This link joins a balancing spring to the steel stay of an attic hatch, and keeps the spring's coils away from the stay.

- Stay: a bar 25 wide and 4 thick, with a 7 mm hole on its middle line.
- With the hatch open, the pull runs in the bar's plane at 44° to its length and crosses the bar's edge 18 mm from the hole's centre. The link turns in the hole as the hatch moves.
- Spring: coils 36 across, ending in a full loop of 4.2 mm galvanised wire, which stands square to the link.
- Pull: 152 N with the hatch shut, 510 N open, never slack.
- Link and spring are hooked on by hand, without tools.
- Dry, unheated loft.
- 60,000 a year.

A C bent from the spring's own 4.2 mm galvanised wire needs no second stock and turns freely in the 7 mm hole. Both bends have a 10 mm radius at the wire's middle, and their centres are 22 mm apart. That holds the spring's loop 39 mm from the hole's centre, 21 mm beyond the bar's edge, with the coils further off still.

The ends run on straight for 6 mm and leave a 10 mm mouth, wide enough for the bar or the loop to pass. The pull never goes slack, so the mouth needs no closing.

The pull acts 10 mm from the wire's back. 510 N × 10 mm = 5.1 Nm gives about 700 MPa in straight wire and some 870 where the bend begins. That is about half the strength of spring wire of this size, so mild steel would not do. The shape lies in one plane, for simple wire bending.

The model, in OpenSCAD:

```openscad
// Spring hook. A C of wire, along x from the centre of one bend to that of the other.

$fn = 96;

SPRING_WIRE = 4.2;
LOOP_R = 10;
LOOP_L = 22;
LOOP_LEG = 6;

eps = 0.01;  // overlap of the straights with the bends

// Straight wire along x, from x0 to x1
module straight(x0, x1, y) {
    translate([x0, y, 0])
        rotate([0, 90, 0])
            cylinder(d = SPRING_WIRE, h = x1 - x0);
}

// Half turn of wire about the origin, counterclockwise from angle start
module bend(start) {
    rotate([0, 0, start])
        rotate_extrude(angle = 180)
            translate([LOOP_R, 0])
                circle(d = SPRING_WIRE);
}

module hook() {
    union() {
        straight(-eps, LOOP_LEG, LOOP_R);
        bend(90);
        straight(-eps, LOOP_L + eps, -LOOP_R);
        translate([LOOP_L, 0, 0])
            bend(-90);
        straight(LOOP_L - LOOP_LEG, LOOP_L + eps, LOOP_R);
    }
}

hook();
```
